One shape must serve at 19 places in the digits of a toy hand, where it ties lengthwise boards together and leads the 1 mm cord that curls the digit. From its centre, at the height of the joints' axes, the middle board is 3 mm thick, slotted from below up to 0.5 mm above centre, and ends 5.5 mm down. A 3 mm board lies against each side of it, with a 5 mm high mortise and its lower edge 4.5 mm down; outside these, two cheeks, 9.6 mm apart inside, have 4 mm high mortises and reach at least 7 mm down. Some places lack one of these pairs. The cord passes 7.7 mm down with 15 N and bends by up to 75° there; in the last segment it is tied on, and pulls with all its 15 N along the digit. The yearly need is 570,000.

The guide crosses up to five boards, so it is a board itself, laser-cut from 3 mm plywood. Its bar is 5 mm high through the inner boards and steps down to 4 mm tenons in the cheeks. A notch in its top locks with the middle board's slot.

Below the inner boards the body widens to 9.6 mm. It fills the space between the cheeks and so sets their distance. Its lower end is a half-round with the cord's 2.2 mm eye.

Where the cord is tied on, it pulls along the digit with 15 N. At the 3 × 3 mm neck, 3.6 mm above the cord, that gives 12 MPa in bending. Where it only bends, by up to 75°, it bears on the edge of the eye, 1.5 mm off the neck's middle, with 11.1 N along the digit and 14.5 N down. The neck then sees (11.1 × 3.6 + 14.5 × 1.5) / 4.5 + 14.5 / 9 = 15 MPa, which is the most anywhere. Three-ply is several times weaker across its face grain, so the guide is cut with the grain along the neck.

The part in CadQuery (millimetres):

```python
"""Cord guide."""

import cadquery as cq

BOARD = 3  # the sheets are sorted to within 0.1, and the laser cuts to within 0.1
GRIP = 0.08  # a slot is so much smaller than its tab
BARB, BARB_L = 0.15, 1.2  # on both edges of a tab or notch: they bring the grip there to 0.38, and to 0.18 at the loose limit
LEAD_IN = 0.5  # on the corners of each tab
SMALL_HOLE = 2.2  # the least that the laser cuts in this board
SIDE_PLAY = 0.3  # between the inner boards and each cheek
CHEEK_Y = 2 * BOARD + SIDE_PLAY
CORD_BELOW = 7.7
GUIDE_EYE = SMALL_HOLE  # in a cord guide, where it leaves wood on both sides of the neck
GUIDE_BAR, GUIDE_TENON, HALF_LAP = 5, 4, 0.5  # a guide's bar passes through the boards beside the middle one, and its tenons through the cheeks
GUIDE_NECK, GUIDE_BELOW = 4.7, 11.5  # its eye hangs under them
RIGHT = -90
LEFT = 90


def both_edges(edge):
    return [*edge, *[(-x, y) for x, y in reversed(edge)]]


def tab(x, y, width, way, reach=BOARD):
    """A tab that rises from (x, y), with lead-ins and barbs."""
    w, middle = width / 2, BOARD / 2
    edge = [(w, 0), (w, middle - BARB_L / 2), (w + BARB, middle), (w, middle + BARB_L / 2), (w, reach - LEAD_IN), (w - LEAD_IN, reach)]
    return (
        cq.Workplane("XY", origin=(x, y, 0))
        .transformed(rotate=(0, 0, way))
        .polyline(both_edges(edge))
        .close()
        .extrude(BOARD)
    )


def notch(x, y, width, deep):
    """An open slot with lead-ins that grips a board or neck between two barbs; (x, y) is its floor."""
    w, middle = (width - GRIP) / 2, (deep - LEAD_IN) / 2
    barb = [(w, middle - BARB_L / 2), (w - BARB, middle), (w, middle + BARB_L / 2)]
    edge = [(w, 0), *barb, (w, deep - LEAD_IN), (w + LEAD_IN, deep)]
    return cq.Workplane("XY", origin=(x, y, 0)).polyline(both_edges(edge)).close().extrude(BOARD)


half = CHEEK_Y - BOARD / 2
part = (
    cq.Workplane("XY")
    .moveTo(-half, -GUIDE_NECK)
    .lineTo(-half, half - GUIDE_BELOW)
    .threePointArc((0, -GUIDE_BELOW), (half, half - GUIDE_BELOW))
    .lineTo(half, -GUIDE_NECK)
    .lineTo(BOARD / 2, -GUIDE_NECK)
    .lineTo(BOARD / 2, GUIDE_BAR / 2)
    .lineTo(-BOARD / 2, GUIDE_BAR / 2)
    .lineTo(-BOARD / 2, -GUIDE_NECK)
    .close()
    .moveTo(0, -CORD_BELOW)
    .circle(GUIDE_EYE / 2)
    .extrude(BOARD)
)
for side, way in ((1, RIGHT), (-1, LEFT)):
    part = part.union(tab(side * BOARD / 2, 0, GUIDE_BAR, way, BOARD + SIDE_PLAY))
    part = part.union(tab(side * half, 0, GUIDE_TENON, way))
part = part.cut(notch(0, HALF_LAP, BOARD, GUIDE_BAR / 2 - HALF_LAP))

result = part
```
